This is the fixed housing of a guided air cylinder, 3,000 a year, for 1.5 MPa proof pressure and -10 to 60 °C, at most 155 x 65 mm in section. From the bore axis on the rear face, a 50 mm piston travels between covers whose inner faces lie at y = 9.5 and 75.5; each cover has a 51.9 mm rim and 49.9 mm plug, and is held by a 52 x 2 internal retaining ring. The front cover's plug ends at y = 84.5; from there a 45 mm nose, which the air passes round, reaches in to 75.5. Guide rods of 25 mm run at x = ±50 in pressed bushes, 28 mm across at y = 8 to 28 and 30 mm across at y = 60 to 90, with up to 593 N on each. The rear face takes four M10 on 100 x 44, the underside four M10 on 124 x 60, and the top two Rc 1/4 air connections. Position switches must sense a magnet in the piston from outside.

One block must hold pressure and keep three bores parallel. An extrusion in 6063-T6 gives the outline, with its switch grooves, T-slots and reliefs, for the whole year's 280 m or so.

- **Wall:** 4 mm at the thinnest between the cover seats and away from the ports, so 1.5 x 25 / 4 = 9.4 MPa. The bore is honed, hard anodised and polished for the seal.
- **Cover seats:** 52 mm mouths with a 30 degree cone, which centres the cover and leads seals into the bore.
- **Guide bores:** both bush seats are cut from the front, so they line up. The 28.4 mm room between them lets the rear bush slip through and holds grease. A 26.5 mm rear opening leaves a shoulder.
- **Underside threads:** drilled only 15.5 mm deep, which leaves 1.45 mm to the front bush seats.
- **Airways:** 4 mm drillings slant 25 degrees from the port floors into the bore.
- **Switch grooves:** their floors lie 29.1 mm from the axis, about 4 mm outside the bore.

The model, in CadQuery:

```python
"""Body. Origin: the bore's axis on the rear face."""

import cadquery as cq
from math import cos, radians, sin, tan

# Threads: diameter, drill, mouth
M10 = (10, 8.5, 10.6)
RC_QUARTER = (13.157, 11.2, 13.8)  # ISO 7-1 Rc 1/4, drawn without its taper
DRILL_POINT = 140
DEBURR = 0.2
LEAD_IN = 0.5
SEAL_LEAD_ANGLE = 30
BORE = 50
HONED_BORE = BORE + 0.04  # the hard anodising closes it to 50 H8
STROKE = 50
BODY_W, BODY_L, BODY_R = 140, 44 + STROKE, 2.5
TOP, UNDERSIDE = 29, -30
DIE_R = 0.4  # least corner radius of the extrusion
FOOT_X, SLOPE_X = 45, 38.7  # top and foot of the slopes beside the guides
RELIEF_X, RELIEF_Z = 28, -19
BELLY_X, BELLY_Z = 18, -29
CHANNEL_Z = 17.2
SLOT_X, SLOT_W, SLOT_NECK, SLOT_DEPTH, SLOT_LIP = 62, 6, 3.7, 5.4, 1.4
SWITCH_ANGLE = 40  # the rib between the two switch grooves lies on this ray
SWITCH_FLOOR, SWITCH_DEPTH, SWITCH_W, SWITCH_RIB = 29.1, 5.2, 6.4, 3
SWITCH_LIP, SWITCH_LIP_T = 0.7, 1.4
SEAT_D, SEAT_DEPTH = 52, 4.6  # depth to the start of the cone
RING_LAND, RING_GROOVE_D, RING_GROOVE_W = 2, 55, 2.15
RING_BACK = RING_LAND + RING_GROOVE_W
GUIDE_X = 50
GUIDE_MOUTH_D = 26.5
SEAT_UNDERSIZE = 0.02  # the guide seats are N7, so that warm aluminium keeps its grip
REAR_BUSH_D, REAR_BUSH_L, REAR_BUSH_Y = 28, 20, 8  # oil-impregnated sintered bronze
FRONT_BUSH_D = 30
FRONT_BUSH_Y = 60
REAR_SEAT_D, FRONT_SEAT_D = REAR_BUSH_D - SEAT_UNDERSIZE, FRONT_BUSH_D - SEAT_UNDERSIZE
GREASE_ROOM_D = 28.4  # between the seats: the rear bush slips through it, and it holds 4.5 cm3 of grease
REAR_THREAD_Z, REAR_THREAD_DEPTH, REAR_DRILL_DEPTH = 22, 25, 30
FOOT_THREAD_X, FOOT_THREAD_YS = 62, (17, 77)
FOOT_THREAD_DEPTH, FOOT_DRILL_DEPTH = 12.5, 15.5
LOCATOR_AT, LOCATOR_D, LOCATOR_DEPTH = (-32, 15.5), 4, 3.5  # it stops short of the rear port
DIMPLE_X, DIMPLE_Y, DIMPLE_D = 57, 3, 2.2
PORT_X, PORT_YS = -27, (11, BODY_L - 14)
PORT_THREAD_DEPTH, PORT_DRILL_DEPTH = 13.1, 15.2  # 9.7 of full thread to ISO 7-1, and the taper tap's lead
AIRWAY_D, AIRWAY_X, AIRWAY_ANGLE, AIRWAY_L = 4, -30, 25, 23  # x and length from the top face
AIRWAY_YS = (PORT_YS[0] + 0.5, PORT_YS[1])  # the rear one opens between the cover and the piston seal
GUIDE_XS = (-GUIDE_X, GUIDE_X)
AIRWAY_WAY = (sin(radians(AIRWAY_ANGLE)), 0, -cos(radians(AIRWAY_ANGLE)))


def point_length(d):
    """Height of a drill's point."""
    return d / 2 / tan(radians(DRILL_POINT / 2))


def seal_lead(rise):
    """Length of a lead-in that a seal passes."""
    return rise / tan(radians(SEAL_LEAD_ANGLE))


def cone_depth(d):
    """Depth under the body's end face at which a cover seat's cone has this diameter."""
    return SEAT_DEPTH + seal_lead((SEAT_D - d) / 2)


def stepped_hole(*steps):
    """The room of a hole that runs down from z = 0, from (diameter, depth) steps."""
    corners = [(0, 0), *((d / 2, -depth) for d, depth in steps)]
    if steps[-1][0]:
        corners.append((0, -steps[-1][1]))
    return cq.Workplane("XZ").polyline(corners).close().revolve(360, (0, 0), (0, 1))


def tapped_hole(thread, depth, drilled):
    """A blind tapped hole with its countersink and drill point."""
    d, drill, mouth = thread
    return stepped_hole((mouth, 0), (d, (mouth - d) / 2), (d, depth),
                        (drill, depth), (drill, drilled), (0, drilled + point_length(drill)))


def body_profile():
    """The extrusion's outline, clockwise from the top left: T-slots, switch channel, underside reliefs."""
    c, s = cos(radians(SWITCH_ANGLE)), sin(radians(SWITCH_ANGLE))

    def on_ray(out, aside):
        return out * c - aside * s, out * s + aside * c

    def t_slot(x):
        half = [(SLOT_NECK / 2, TOP), (SLOT_NECK / 2, TOP - SLOT_LIP), (SLOT_W / 2, TOP - SLOT_LIP), (SLOT_W / 2, TOP - SLOT_DEPTH)]
        return [(x - w, z) for w, z in half] + [(x + w, z) for w, z in reversed(half)]

    rib, wall = SWITCH_RIB / 2, SWITCH_RIB / 2 + SWITCH_W
    crest = SWITCH_FLOOR + SWITCH_DEPTH
    neck, mouth = crest - SWITCH_LIP_T, wall - SWITCH_LIP
    groove = [(neck, mouth), (neck - SWITCH_LIP, wall), (SWITCH_FLOOR, wall), (SWITCH_FLOOR, rib),
              (neck - SWITCH_LIP / 2, rib), (neck + SWITCH_LIP / 2, rib + SWITCH_LIP), (crest, rib + SWITCH_LIP)]
    channel = [on_ray(crest, (TOP - crest * s) / c), on_ray(crest, mouth), *(on_ray(out, aside) for out, aside in groove),
               *(on_ray(out, -aside) for out, aside in reversed(groove)), on_ray((CHANNEL_Z + mouth * c) / s, -mouth),
               (SLOPE_X, CHANNEL_Z), (FOOT_X, TOP)]
    relief = [(FOOT_X, UNDERSIDE), (SLOPE_X, RELIEF_Z), (RELIEF_X, RELIEF_Z), (BELLY_X, BELLY_Z)]
    side = BODY_W / 2
    corners = [(-side, TOP), *t_slot(-SLOT_X), *channel, *t_slot(SLOT_X), (side, TOP),
               (side, UNDERSIDE), *relief, *((-x, z) for x, z in reversed(relief)), (-side, UNDERSIDE)]
    return (
        cq.Sketch()
        .polygon([*corners, corners[0]])
        .vertices("not (<X or >X)").fillet(DIE_R)
        .reset()
        .vertices("<X or >X").fillet(BODY_R)
        .reset()
    )


rear, front = cq.Workplane("XZ"), cq.Workplane("ZX", origin=(0, BODY_L, 0))
top, underside = cq.Workplane("XY", origin=(0, 0, TOP)), cq.Workplane("YX", origin=(0, 0, UNDERSIDE))
cover_seat = stepped_hole(
    (SEAT_D + 2 * DEBURR, 0), (SEAT_D, DEBURR), (SEAT_D, RING_LAND), (RING_GROOVE_D, RING_LAND),
    (RING_GROOVE_D, RING_BACK), (SEAT_D, RING_BACK), (SEAT_D, SEAT_DEPTH), (HONED_BORE, cone_depth(HONED_BORE)))
front_seat, rear_seat = BODY_L - FRONT_BUSH_Y, BODY_L - REAR_BUSH_Y
rear_mouth, lead = rear_seat - REAR_BUSH_L, seal_lead((GREASE_ROOM_D - REAR_SEAT_D) / 2)
guide_bore = stepped_hole(
    (FRONT_SEAT_D + 2 * LEAD_IN, 0), (FRONT_SEAT_D, LEAD_IN), (FRONT_SEAT_D, front_seat),
    (GREASE_ROOM_D + 2 * DEBURR, front_seat), (GREASE_ROOM_D, front_seat + DEBURR), (GREASE_ROOM_D, rear_mouth - lead),
    (REAR_SEAT_D, rear_mouth), (REAR_SEAT_D, rear_seat),
    (GUIDE_MOUTH_D, rear_seat), (GUIDE_MOUTH_D, BODY_L - DEBURR), (GUIDE_MOUTH_D + 2 * DEBURR, BODY_L))
locator = stepped_hole((LOCATOR_D + 2 * LEAD_IN, 0), (LOCATOR_D, LEAD_IN), (LOCATOR_D, LOCATOR_DEPTH),
                       (0, LOCATOR_DEPTH + point_length(LOCATOR_D)))

# the deburred edges of both ends are drawn sharp
body = (
    cq.Workplane("XZ")
    .placeSketch(body_profile().circle(HONED_BORE / 2, mode="s"))
    .extrude(-BODY_L)
)
body = body.cut(rear.eachpoint(cover_seat, True)).cut(front.eachpoint(cover_seat, True))
body = body.cut(front.pushPoints([(0, x) for x in GUIDE_XS]).eachpoint(guide_bore, True))
body = body.cut(
    rear.rarray(2 * GUIDE_X, 2 * REAR_THREAD_Z, 2, 2)
    .eachpoint(tapped_hole(M10, REAR_THREAD_DEPTH, REAR_DRILL_DEPTH), True)
)
body = body.cut(rear.pushPoints([LOCATOR_AT]).eachpoint(locator, True))

# Underside: four M10 on 124 x 60
body = body.cut(
    underside.pushPoints([(y, x) for x in (-FOOT_THREAD_X, FOOT_THREAD_X) for y in FOOT_THREAD_YS])
    .eachpoint(tapped_hole(M10, FOOT_THREAD_DEPTH, FOOT_DRILL_DEPTH), True)
)

# Top face: two Rc 1/4 ports with their airways, and two dimples
body = body.cut(
    top.pushPoints([(PORT_X, y) for y in PORT_YS])
    .eachpoint(tapped_hole(RC_QUARTER, PORT_THREAD_DEPTH, PORT_DRILL_DEPTH), True)
)
body = body.cut(
    cq.Workplane(cq.Plane((AIRWAY_X, 0, TOP), (0, 1, 0), AIRWAY_WAY))
    .pushPoints([(y, 0) for y in AIRWAY_YS])
    .circle(AIRWAY_D / 2)
    .extrude(AIRWAY_L)
)
body = body.cut(
    top.pushPoints([(-DIMPLE_X, DIMPLE_Y), (DIMPLE_X, DIMPLE_Y)])
    .eachpoint(stepped_hole((DIMPLE_D, 0), (0, DIMPLE_D / 2)), True)
)

result = body
```
